Two walls carry a running robot's upper body over its battery drawer. Design one that fits left or right. Take zero at the bay's mid-height, level with the body's middle. The pelvis plate and the shelf above are 107 mm apart; each sends in M4 screws at -62, 0 and 62 mm fore and aft, 93.5 mm from the centre plane. The battery's side is at 86.5 mm, the body's outside at 100. Behind, a cover sheet meets the wall at -88 mm with M3 screws 38 mm up and down; in front, an edge strip starts at 84 mm with screws at 30 mm. An M8 lock screw enters the battery 68 mm ahead, at mid-height. A cable anchor needs an M3 thread inside, at -81 mm. Landings press 0.8 kN on the pair. The yearly number is 100.

Strength is no problem here: half of 0.8 kN on some 1,000 mm² is under 1 MPa. What sets the shape is room for threads on every edge. I mill the wall from 6061 plate, 13 mm thick, which leaves 0.5 mm beside the battery, and paint it.

Two pockets, 10 mm deep from the inside, take out weight and leave a 3 mm outer skin that looks closed. Top and bottom rims stay 14 mm high, because the M4 holes are drilled 11.8 mm deep. A post at the middle backs the centre screws, and the front 26 mm stay solid for the M8 lock.

All holes mirror about mid-height, so the same piece turned over serves the other side. The pocket corners are 11 mm in radius for a stout cutter.

The part in OpenSCAD (millimetres):

```openscad
// Bay side. Lies flat, its outer face up; z = 0 is its inner face, 87 mm from the body's centre plane. It serves on both sides.

$fn = 96;
eps = 0.01;

PITCH = [[2, 0.4], [2.5, 0.45], [3, 0.5], [4, 0.7], [5, 0.8], [6, 1], [8, 1.25]];

BASE_X = 90;
BAY_HEIGHT = 107;
BAY_WALL = 13;
BAY_SCREW_X = [-62, 0, 62];
BAY_BACK_T = 2;
LATCH_X = 68;
BAY_TIE_X = -81;
BAY_EDGE = 6;

rear = BAY_BACK_T - BASE_X;
half = BAY_HEIGHT / 2;

module plate(u0, u1, v0, v1, r = 0) {
    translate([u0 + r, v0 + r])
        offset(r = r)
            square([u1 - u0 - 2 * r, v1 - v0 - 2 * r]);
}

// Goes down from the origin.
module hole(d, depth) {
    translate([0, 0, -depth])
        cylinder(d = d, h = depth + eps);
}

// A blind thread is drilled three pitches deeper.
module tapped(size, depth) {
    pitch = lookup(size, PITCH);
    hole(size, depth);
    hole(size - pitch, depth + 3 * pitch);
}

difference() {
    linear_extrude(BAY_WALL)
        plate(rear, BASE_X - BAY_EDGE, -half, half);

    for (x = [[-74, -6], [6, 58]])
        translate([0, 0, -eps])
            linear_extrude(BAY_WALL - 3 + eps)
                plate(x[0], x[1], 14 - half, half - 14, 11);

    for (side = [-1, 1]) {
        for (x = BAY_SCREW_X)
            translate([x, side * half, BAY_WALL / 2])
                rotate([-90 * side, 0, 0])
                    tapped(4, 9.7);

        translate([rear, side * 38, BAY_WALL / 2])
            rotate([0, -90, 0])
                tapped(3, 7);

        translate([BASE_X - BAY_EDGE, side * 30, BAY_WALL / 2])
            rotate([0, 90, 0])
                tapped(3, 7);
    }

    translate([LATCH_X, 0, BAY_WALL])
        hole(8, BAY_WALL + eps);

    translate([BAY_TIE_X, 0, 0])
        rotate([180, 0, 0])
            tapped(3, 7);
}
```
